On a small quadcopter, a flat landing bar runs crosswise through the body. Your bracket ties it to the right body plate.

The datum is the floor under the rotor centre, x right, y aft, z up. The body plate's outer face is at x 13, with an M3 screw into it at y -20.5, z 4.3. The bar lies at z 9 to 11.5, in a slot 2.8 mm high through each body plate, and bears on the slot's upper edge. Its rear edge is at y 7.2; its front edge runs from y -14 at the plate to -3.8 at x 27. It has a vertical M3 screw at (23.6, 1), driven from above. A straight 2 mm key must pass vertically at (15.25, -15.25) to reach a board screw. Stay off the floor, and below a cover at z 13.3.

A foot at x 61 can push the bar up with 15 N, which the slots in the two plates take. The place is damp and grassy. 150 a year.

Two faces at right angles, a trapped nut and a way for the key would take several set-ups to machine. In PETG they are printed in one go, on the face that meets the body plate.

An ear, 3 mm thick under its screw head, stands against the plate from z 0.5, just off the floor. A flange of 2 mm runs under the bar as far as x 28.5. A web joins the two ahead of the bar and reaches up to z 11.5, level with the bar's top.

The bar's screw ends in a thin M3 nut, trapped in a 9 mm boss under the flange, so it is tightened from above with one hand. Between nut and bar there is 1.7 mm of print.

A slot 4 mm wide leaves the 2 mm key a millimetre on each side.

The model, in CadQuery:

```python
"""Leg bracket right."""

import math

import cadquery as cq

M3 = 3
PRINTED_CLEAR = 3.4
HEAD_ROOM = 6.2  # round an ISO 7380 M3 head
THIN_NUT = (M3, 5.5, 1.5)
SLIP = 0.1
PLATE_T = 3
BODY_IN = 10  # the side plates stand 20 apart
BODY_OUT = BODY_IN + PLATE_T
STACK = 30.5  # flight controller pattern, 30.5 x 30.5, M3
KEEL_Z = 4.3
LEG_POST = (-20.5, KEEL_Z)
CLAD_T = 3  # print under a screw's head
CLAD_X = BODY_OUT + CLAD_T
BAR_Z, BAR_T = 9, 2.5
BAR_TOP = BAR_Z + BAR_T
BAR_NOSE = -14
BAR_FRONT = -3.8
BAR_REAR = 7.2
BAR_SCREW = (23.6, 1)
LEG_FLANGE_T, LEG_BOSS_D, LEG_NUT_Z = 2, 9, 7.3  # the nut is trapped in a boss under the flange
KEY_WAY = 4  # lets a straight key past the leg bracket to the stack screw
LEG_EAR = [(-25, 0.5, 3), (-(STACK + KEY_WAY) / 2, 0.5, 3), (-(STACK + KEY_WAY) / 2, BAR_TOP, 1), (-25, BAR_TOP, 1)]
LEG_NOSE = [(BODY_OUT, -21, 0), (CLAD_X, -21, 0), (19, -18, 3)]
LEG_FLANGE = [*LEG_NOSE, (19, -5, 4), (28.5, BAR_FRONT, 4), (28.5, 5.8, 4), (BODY_OUT, BAR_REAR, 0)]
LEG_WEB = [*LEG_NOSE, (19, BAR_NOSE, 0), (BODY_OUT, BAR_NOSE, 0)]


def outline(corners):
    """A sketch from corners (x, y, radius)."""
    points = [c[:2] for c in corners]
    sketch = cq.Sketch().polygon([*points, points[0]])
    for x, y, radius in corners:
        if radius:
            corner = cq.selectors.NearestToPointSelector((x, y, 0))
            sketch = sketch.reset().vertices(corner).fillet(radius)
    return sketch.reset()


ear = cq.Workplane("YZ", origin=(BODY_OUT, 0, 0)).placeSketch(outline(LEG_EAR)).extrude(CLAD_T)
bar = cq.Workplane("XY", origin=(0, 0, BAR_Z))
flange = bar.placeSketch(outline(LEG_FLANGE)).extrude(-LEG_FLANGE_T)
web = cq.Workplane("XY", origin=(0, 0, BAR_Z)).placeSketch(outline(LEG_WEB)).extrude(BAR_T)
boss = (
    cq.Workplane("XY", origin=(*BAR_SCREW, BAR_Z))
    .circle(LEG_BOSS_D / 2)
    .extrude(-(BAR_Z - LEG_NUT_Z + THIN_NUT[2]))
)
key_way = (
    cq.Workplane("XY", origin=(BODY_OUT, -STACK / 2, 0))
    .slot2D(STACK - 2 * BODY_OUT + KEY_WAY, KEY_WAY)
    .extrude(BAR_TOP)
)
nut_trap = (
    cq.Workplane("XY", origin=(*BAR_SCREW, 0))
    .polygon(6, (THIN_NUT[1] + 2 * SLIP) / math.cos(math.pi / 6))
    .extrude(LEG_NUT_Z)
)

result = (
    ear.union(flange)
    .union(web)
    .union(boss)
    .copyWorkplane(cq.Workplane("XY", origin=(0, 0, BAR_Z)))
    .pushPoints([BAR_SCREW])
    .hole(PRINTED_CLEAR)
    .cut(key_way)
    .cut(nut_trap)
    .copyWorkplane(cq.Workplane("YZ", origin=(BAR_SCREW[0], 0, 0)))
    .pushPoints([LEG_POST])
    .cboreHole(PRINTED_CLEAR, HEAD_ROOM, BAR_SCREW[0] - CLAD_X)
)
```
